The base is the floor of a robot's controller box and holds the box, about 2 kg, on the trunk, which bends forward by 60 degrees. From the middle of its underside, x across and y backward, it lies on a bracket with M4 threads at x -19 and 20, y -8 and 10, and an M6 stud at (0, 9); side sheets with M3 screws at y ±30, 12 up, have their inner faces at x ±148.8 and front and rear flanges reaching in to ±135; panels lie at y ±58.8 from 5 below, and the box ends 10 below. Five M18 sockets with 22 mm nuts stand in a row at y 38 from x -90 to 22, three units need M3 threads at (-115 ±24, 6), (-55 ±14, -4) and (100 ±32, 34), and two bases are made a year.

Flat sheet with a few flanges needs no tooling at two a year, so the base is laser-cut, bent and powder coated. 5052-H32 bends without cracking at a radius equal to its thickness.

The box's weight hangs on four screws and a stud close together, so I take 2 mm sheet.

Two flanges of 268 length turn down at front and rear. They back the panels' lower edges, close the box to 10 below, and stiffen the floor along its length; they end 1 mm short of the sides' flanges. Two ears of 92 length turn up at the ends and take the side sheets' screws.

Thin sheet can't hold an M3 thread well, so ears and floor have 4.2 holes for clinch nuts. The sockets stand 28 apart, which leaves 2.6 between the corners of their nuts.

CAD program (CadQuery, mm):

```python
"""Base."""

import math
import cadquery as cq


def grid(xs, ys):
    return [(x, y) for x in xs for y in ys]


CLEAR = {2: 2.4, 2.5: 2.9, 3: 3.4, 4: 4.5, 6: 6.6}
CLINCH_HOLE = 4.2  # M3 clinch nuts and standoffs
BRACKET_SCREWS = grid((-19, 20), (-8, 10))  # across and backward, in the box's base
LIFT = (0, 9)
BOX_W = 300
BOX_Z = 733
BOX_D = 120
SHEET, BASE_T = 1.2, 2  # each is bent at a radius of its thickness
BASE_Z = BOX_Z + 10  # the base's underside
LIP_HALF = 134
BASE_EAR = 19
BASE_EAR_HALF = 46
BASE_SCREW_Y = 30
BASE_SCREW_Z = 755
SOCKET_XS = (-90, -62, -34, -6, 22)
SOCKET_Y = 38
SOCKET_D = 18
BASE_UNITS = {"Hold relay": (-115, 6), "Precharge resistor": (-55, -4), "Shunt regulator": (100, 34)}  # on the base: across and backward
UNIT_SCREWS = {"Hold relay": 24, "Precharge resistor": 14, "Shunt regulator": 32}  # to each side of the middle


def flange(plane, t, edge, height, half):
    """A bent flange that starts at the flat middle's edge; a negative height bends it down."""
    def z(h):
        return h if height > 0 else t - h

    mid = math.sqrt(0.5)
    return (
        cq.Workplane(plane)
        .moveTo(edge, z(0))
        .threePointArc((edge + 2 * t * mid, z(2 * t * (1 - mid))), (edge + 2 * t, z(2 * t)))
        .lineTo(edge + 2 * t, z(abs(height)))
        .lineTo(edge + t, z(abs(height)))
        .lineTo(edge + t, z(2 * t))
        .threePointArc((edge + t * mid, z(t * (2 - mid))), (edge, z(t)))
        .close()
        .extrude(half, both=True)
    )


FRAME_Y = BOX_D / 2 - SHEET  # the faces that the front and rear panels lie on
INNER_X = BOX_W / 2 - SHEET
MIDDLE_X, MIDDLE_Y = INNER_X - 2 * BASE_T, FRAME_Y - 2 * BASE_T  # half sizes of the flat middle
SOCKETS = grid(SOCKET_XS, (SOCKET_Y,))
BASE_UNIT_NUTS = [(x + s * UNIT_SCREWS[name], y) for name, (x, y) in BASE_UNITS.items() for s in (-1, 1)]

# The flat middle and its holes
base = (
    cq.Workplane("XY")
    .box(2 * MIDDLE_X, 2 * MIDDLE_Y, BASE_T, centered=(True, True, False))
    .edges("|Z")
    .fillet(1)
    .faces(">Z")
    .workplane(origin=(0, 0, 0))
    .pushPoints(BRACKET_SCREWS)
    .hole(CLEAR[4])
    .pushPoints([LIFT])
    .hole(CLEAR[6])
    .pushPoints(SOCKETS)
    .hole(SOCKET_D + 0.3)
    .pushPoints(BASE_UNIT_NUTS)
    .hole(CLINCH_HOLE)
)

# Lips down at the front and rear, ears up at the ends
lip = flange("YZ", BASE_T, MIDDLE_Y, BOX_Z - BASE_Z - BASE_T, LIP_HALF)
ear = flange("XZ", BASE_T, MIDDLE_X, BASE_EAR, BASE_EAR_HALF)
for part in (lip, ear):
    base = base.union(part).union(part.rotate((0, 0, 0), (0, 0, 1), 180))

# Clinch nut holes through both ears
ear_holes = (
    cq.Workplane("YZ")
    .pushPoints(grid((-BASE_SCREW_Y, BASE_SCREW_Y), (BASE_SCREW_Z - BASE_Z,)))
    .circle(CLINCH_HOLE / 2)
    .extrude(BOX_W / 2, both=True)
)

result = base.cut(ear_holes)
```
